- Rubs on a torch barrel so that the torch doesn't drop when its clamp is loosened.
- The barrel is chromed, Ø27.9, and slides along its own axis. It weighs 10 N with its fittings.
- The pad moves in a plain 8.5 mm drilled hole, square to the barrel.
- Behind it sits a coil spring, Ø8 outside, 12 mm long as fitted, pressing with 67 N. A set screw backs the spring; its inner end can stand 17 to 19 mm from the barrel.
- Warm, gritty surroundings; the barrel must not be scored.
- Five a year.

Spring and screw leave 5 to 7 mm for the pad. I take 7 mm, the longest that still lets the set screw sit inside its hole, since length guides the pad better.

Phosphor bronze runs on chrome without scoring it, and the cheap pad wears first. With 67 N on the pad and the same force on the barrel's far side, a friction coefficient near 0.19 gives about 25 N of drag. That is 2.5 times the torch's weight.

It is a plain turned disc, Ø8.3 mm, with 0.1 mm of clearance all round in the hole. The end is flat and beds in on the barrel. Both ends have 0.5 mm chamfers and are alike, so it can't be fitted the wrong way round.

The part in OpenSCAD (millimetres):

```openscad
// Drag pad.

$fn = 96;

DRAG_PAD_D = 8.3;
DRAG_PAD_L = 7;
edge = 0.5;

// The half section of a round piece about z, its outer edges chamfered.
module section(d, l, c) {
    r = d / 2;
    polygon([
        [0, 0],
        [r - c, 0],
        [r, c],
        [r, l - c],
        [r - c, l],
        [0, l]
    ]);
}

rotate_extrude()
    section(DRAG_PAD_D, DRAG_PAD_L, edge);
```
